- Guards a 50 mm cable bundle through the hollow first axis of a robot arm, and keeps the reducer's grease away from it.
- Datum: a flat seat in the fixed base, in a recess of 140 mm diameter round an 84 mm hole. It has four M6 threads on a 116 mm circle, an O-ring of 95 mm bore and 2 mm cord, and a grease drain 59 mm from the axis, midway between two of the threads.
- From 11 mm above the seat a fixed reducer part with a 130 mm bore surrounds the pipe.
- From 36 to 168 mm up, a shaft with a 94 mm bore turns round it.
- A rotating shaft seal for 90 mm runs on it between 202 and 214 mm up, at 105°/s.
- A plastic end bush will line the upper mouth.
- 400 a year.

The seal asks for a round, smooth 90 mm surface, and the hollow shaft leaves only 2 mm around that. So the pipe is turned from C45 hollow bar and ground for the lip.

An 80 mm bore leaves a 5 mm wall and ample room for the 50 mm bundle and the end bush. At 220 mm long, the pipe stands 6 mm above the seal.

The foot is a flange 8 mm thick and 139.9 mm across, which centres in the 140 mm recess. It stays 3 mm below the reducer. The M6 heads rise above it, but on the 116 mm circle their outer edges reach only 63 mm from the axis, inside the 65 mm radius of the reducer's bore.

A fifth 6.6 mm hole, 59 mm out, lets spent grease down into the drain. It lies outside the O-ring, so the cable side stays dry.

CAD program (FreeCAD, mm):

```python
"""Cable pipe. Its seat in the base lies at z = 178, and z points up the pipe."""

import math
import FreeCAD as App
import Part
from FreeCAD import Vector


def evenly(count, first=0):
    return [first + k * 360 / count for k in range(count)]


def polar(radius, angle):
    return radius * math.cos(math.radians(angle)), radius * math.sin(math.radians(angle))


def circle_of(d, angles):
    return [polar(d / 2, angle) for angle in angles]


PILOT_PLAY = 0.1  # off a made spigot whose bore is too large for the boring head
CLEAR = {6: 6.6}
R1_LENGTH = 105
J1_FACE = 294
WELL_FLOOR = J1_FACE - R1_LENGTH
PIPE_START, PIPE_END = WELL_FLOOR - 11, 398
SPIGOT_D, SPIGOT_END = 140 - PILOT_PLAY, WELL_FLOOR - 3
PIPE_D, BORE_D = 90, 80
EDGE = 1.5
PIPE_SCREWS = circle_of(116, evenly(4, 45))
J1_DRAIN = (0, 59)

# The (radius, z) lines of the outside and the bore, with a lead-in chamfer on every proud corner
outside = [
    (SPIGOT_D / 2 - EDGE, PIPE_START),
    (SPIGOT_D / 2, PIPE_START + EDGE),
    (SPIGOT_D / 2, SPIGOT_END - EDGE),
    (SPIGOT_D / 2 - EDGE, SPIGOT_END),
    (PIPE_D / 2, SPIGOT_END),
    (PIPE_D / 2, PIPE_END - EDGE),
    (PIPE_D / 2 - EDGE, PIPE_END),
]
bore = [
    (BORE_D / 2 + EDGE, PIPE_START),
    (BORE_D / 2, PIPE_START + EDGE),
    (BORE_D / 2, PIPE_END - EDGE),
    (BORE_D / 2 + EDGE, PIPE_END),
]
points = [Vector(r, 0, z) for r, z in outside + bore[::-1]]
profile = Part.Face(Part.makePolygon(points + points[:1]))
pipe = profile.revolve(Vector(0, 0, 0), Vector(0, 0, 1), 360)

drills = [
    Part.makeCylinder(CLEAR[6] / 2, 11, Vector(x, y, PIPE_START))
    for x, y in PIPE_SCREWS + [J1_DRAIN]
]

result = pipe.cut(drills)
Part.show(result)
```
